- Holds the rubber buffer that ends a carriage's travel along a floor bed.
- Mates with the end face of a beam 50 mm wide and 100 mm high. The beam has two M8 threads on its centre line, 25 and 75 mm above its underside, 24 mm deep.
- Buffer: 30 mm diameter, one M8 stud 10 mm long, axis 150 mm above the beam's underside, pointing inward along the bed.
- Blow: 290 kg at 250 mm/s is 9 J. The drive may push with 1.4 kN all the while, which adds 14 J over 10 mm of squeeze. The buffer's force rises from nothing, so its peak is 2 × 23 / 0.010 = 4.6 kN. Take 4.6 kN outward.
- Nothing limits the room beyond the bed's end.
- 12 a year, dry room.

The buffer stands above the beam, so the stop is a short cantilever. A flat plate does it: 50 mm wide like the beam, 170 mm high and 20 mm thick.

The largest moment is at the upper screw, 75 mm below the buffer: 4,600 × 75 = 345 N m. Across the 9 mm hole the section modulus is 41 × 20² / 6 = 2,730 mm³, so the stress is 126 MPa. 6061-T6 yields at about 240 MPa. A 10 mm plate would see 505 MPa and bend.

The plate levers about its lower edge, which puts about 8.3 kN on the upper M8 screw. It carries that.

The outline is laser-cut with 5 mm corners, then drilled. The buffer's M8 thread goes through the full 20 mm, so the 10 mm stud needs no nut.

The part in FreeCAD (millimetres):

```python
"""End stop, drawn lying flat: y runs up from the beam's underside, and z = 0 bears on the beam's end."""

import FreeCAD as App
import Part
from FreeCAD import Vector

CLEARANCE = {2.5: 2.9, 3: 3.4, 4: 4.5, 5: 5.5, 6: 6.6, 8: 9, 10: 11}

GRID = 50
PROFILE_W = 2 * GRID
CORES = (-GRID / 2, GRID / 2)

GUIDE_X_TOP = 40
SLEEPER_Z = 15
BEAM_Z = SLEEPER_Z + GRID
BED_TOP = BEAM_Z + PROFILE_W
END_STOP_T, END_STOP_H = 20, 170
X_PLATE_Z, X_PLATE_T = BED_TOP + GUIDE_X_TOP, 20
END_STOP_SCREWS = [Vector(0, GRID + y, 0) for y in CORES]
END_STOP_BUFFER = Vector(0, X_PLATE_Z + X_PLATE_T / 2 - BEAM_Z, 0)

plate = Part.makeBox(GRID, END_STOP_H, END_STOP_T, Vector(-GRID / 2, 0, 0))
corners = [e for e in plate.Edges if abs(e.BoundBox.ZLength - END_STOP_T) < 0.01]
plate = plate.makeFillet(5, corners)

holes = [Part.makeCylinder(CLEARANCE[8] / 2, END_STOP_T, spot) for spot in END_STOP_SCREWS]
holes.append(Part.makeCylinder(8 / 2, END_STOP_T, END_STOP_BUFFER))  # tapped M8

result = plate.cut(holes)
Part.show(result)
```
